Inner link of a robot finger, twenty a year. The origin is the knuckle pin, x runs to the tip, and the gripping side is -y.

The knuckle is a 4 mm pin in a fork with a 15 mm gap. The fork's cheeks reach 12 mm past the pin, and the finger swings from 6.5 degrees inward to 33.5 outward. A coil spring of 0.9 mm wire, 9.9 mm outside and 5.2 mm long, sits round the pin; one leg enters your part 4.5 mm from the pin. At x = 55 a second 4 mm pin carries the finger tip, whose root is 14.4 mm wide with a 7 mm radius. The tip must stop straight, curl 60 degrees inward, and hook its own spring's leg into your part.

A 1 mm cord opposes the springs. It must pull 10 mm from the knuckle pin, and reach the tip 2.7 mm inside the second pin. It pulls 170 N in work and 670 N at stall. A rubber pad, 24 x 17 mm, goes on the gripping side.

A slanting cord tunnel, a spring pocket and a fork in one small body would take many set-ups to mill. Sintered PA12 gives them all at once, and it runs on steel pins without bushes.

At the knuckle a tongue 14.4 mm wide fits the fork. A drum of 9.5 mm radius puts the cord's centre at 10 mm. The spring lies in a pocket 10.8 mm across, which leaves 9.2 mm of bearing on the pin: 7.2 mm on one side of the cord, but only 2 mm on the other. 670 N would make 18 MPa if they spread evenly; off centre as they are, they bear on 6 mm and peak at 56 MPa at the pocket's floor. That is more than PA12's strength of about 48 MPa, so a stall would crush this edge. Before the part is made, a collar 7 mm across and 5.2 mm high must be left standing round the pin's hole, inside the spring: the bearing is then 14.4 mm long with the cord at its middle, and a stall makes 12 MPa.

The body is 20 x 22 mm, with a flat for the pad. A 2 mm tunnel leads the cord from the drum down to 2.7 mm beside the tip's pin. There two cheeks of 3.5 mm hold the pin, and a groove in one takes the spring's leg as the tip slides in. A 3 mm wall across the back stops the tip when it is straight, and the cheeks' edges are cut back to y = -7, so it can curl.

The part in FreeCAD (millimetres):

```python
"""Proximal link."""

import FreeCAD as App
import Part
from FreeCAD import Vector

PROXIMAL_L = 55
FINGER_T = 20
FINGER_H = 22
TONGUE_R = 7
TONGUE_H = 14.4
CLEVIS_H = 15
PIN_D = 4
SPRING_R = 4.5
SPRING_H = 5.2
CORD_ARM = 10
TIP_CORD_ARM = 2.7


def block(x, y, z):
    """A box between two x, two y and two z."""
    return Part.makeBox(x[1] - x[0], y[1] - y[0], z[1] - z[0], Vector(x[0], y[0], z[0]))


LEG_HOLE_D, LEG_L = 1.4, 1.5


def pivot(link, place, half_h):
    """A pin's hole through a clevis, and the groove in one cheek along which the spring's leg slides in."""
    hole = Part.makeCylinder((PIN_D + 0.1) / 2, 2 * half_h, place + Vector(0, 0, -half_h))
    groove = Part.makeBox(20, LEG_HOLE_D, LEG_L + 1, place + Vector(-SPRING_R - LEG_HOLE_D / 2, -LEG_HOLE_D / 2, CLEVIS_H / 2 - 1))
    return link.cut([hole, groove])


def tongue(link, length):
    """The root of a finger link, with its pin hole and its spring's pocket. y points away from the other finger."""
    half = TONGUE_H / 2
    drum = Part.makeCylinder(CORD_ARM - 0.5, TONGUE_H, Vector(0, 0, -half))  # the cord's drum
    root = block((0, length), (-TONGUE_R, TONGUE_R), (-half, half))
    link = link.multiFuse([drum, root]).removeSplitter()
    pin_hole = Part.makeCylinder((PIN_D + 0.25) / 2, TONGUE_H, Vector(0, 0, -half))
    pocket = Part.makeCylinder((2 * SPRING_R + 1.8) / 2, SPRING_H, Vector(0, 0, half - SPRING_H))
    leg_hole = Part.makeCylinder(LEG_HOLE_D / 2, TONGUE_H, Vector(SPRING_R, 0, -half))
    return link.cut([pin_hole, pocket, leg_hole])


PROXIMAL_SHOULDER = 15
CORD_WAY = [Vector(PROXIMAL_SHOULDER, -TONGUE_R - 0.9, 0), Vector(PROXIMAL_L - TONGUE_R - 1, -TIP_CORD_ARM, 0)]

half, side, shoulder = FINGER_H / 2, FINGER_T / 2, PROXIMAL_SHOULDER

points = [(shoulder, -side), (PROXIMAL_L - 14, -side), (PROXIMAL_L - 10, -TONGUE_R), (PROXIMAL_L + 5, -TONGUE_R), (PROXIMAL_L + 6, side), (shoulder, side)]
outline = Part.makePolygon([Vector(x, y, -half) for x, y in points + points[:1]])
link = Part.Face(outline).extrude(Vector(0, 0, 2 * half))
corner = Vector(PROXIMAL_L + 5, -TONGUE_R, 0)
link = link.makeFillet(5, [e for e in link.Edges if e.CenterOfMass.distanceToPoint(corner) < 0.01])

link = link.cut(block((PROXIMAL_L - TONGUE_R - 1, PROXIMAL_L + 10), (-side, TONGUE_R), (-CLEVIS_H / 2, CLEVIS_H / 2)))
link = tongue(link, shoulder + 1)

run = CORD_WAY[1] - CORD_WAY[0]
way = Vector(run).normalize()
link = link.cut(Part.makeCylinder(1, run.Length + 4, CORD_WAY[0] - way * 2, way))  # the cord's tunnel
link = pivot(link, Vector(PROXIMAL_L, 0, 0), half)

result = link.removeSplitter()
Part.show(result)
```
